A toy robot's ears should glow from a small blue LED inside its head. On each side the head has a flat disc, 31 mm across, with a 16 mm hole through its 1.8 mm wall; the seam between front and rear head shells splits disc and hole in half, and the shells are closed after the ear is in place. A moulding stub up to 0.5 mm high stands on the disc, 11.5 mm from its centre, and must stay hidden; the ear may stand 3 mm proud and reach 5 mm inside, and 100,000 are needed a year.

The split hole does the fastening: a groove round the cap's stem is caught when the two shells close, with no screw or glue. The stem is 15.8 mm across. Its groove is 2.1 wide for the 1.8 wall, and the flange behind it is 18.2 across, so the cap cannot pull out.

I mould it in diffusing PC, which spreads the light of a single LED. The stem is hollow, and the face over it is 1.8 mm thick.

Outside, a shallow disc 27 mm across stands 2.5 proud and covers the hole and the stub. It touches the head only on a narrow ring next to the stem. Farther out its underside stands 0.55 to 0.65 mm off, which clears the stub. The groove lies across the mould's pull, so two slides form it.

The model, in build123d:

```python
"""Ear cap. Its groove is caught between the two head shells; its rim stands clear of the rear shell's gate."""

from build123d import *

WALL = 1.8
EAR_D = 31
EAR_X = 35
EAR_TOP = 37.5
EAR_HOLE, EAR_GROOVE, EAR_GAP = 16, WALL + 0.3, 0.65


def turned(profile, mode=Mode.ADD):
    """Revolves a profile of (radius, z) corners about z."""
    with BuildSketch(Plane.XZ) as half:
        Polygon(*profile, align=None)
    revolve(half.sketch, Axis.Z, mode=mode)


stem, rim, high = EAR_HOLE / 2 - 0.1, EAR_D / 2 - 2, EAR_TOP - EAR_X
with BuildPart() as cap:
    turned([(0, high), (rim - 4, high - 0.1), (rim - 1, high - 0.6), (rim - 0.1, 1.2), (rim, EAR_GAP), (stem + 1.8, EAR_GAP - 0.1), (stem + 0.8, 0), (stem, 0),
            (stem, -EAR_GROOVE), (stem + 1.2, -EAR_GROOVE), (stem + 1.2, -EAR_GROOVE - 1.2), (stem - 1.4, -EAR_GROOVE - 1.2), (stem - 1.6, high - WALL), (0, high - WALL)])

result = cap.part
```
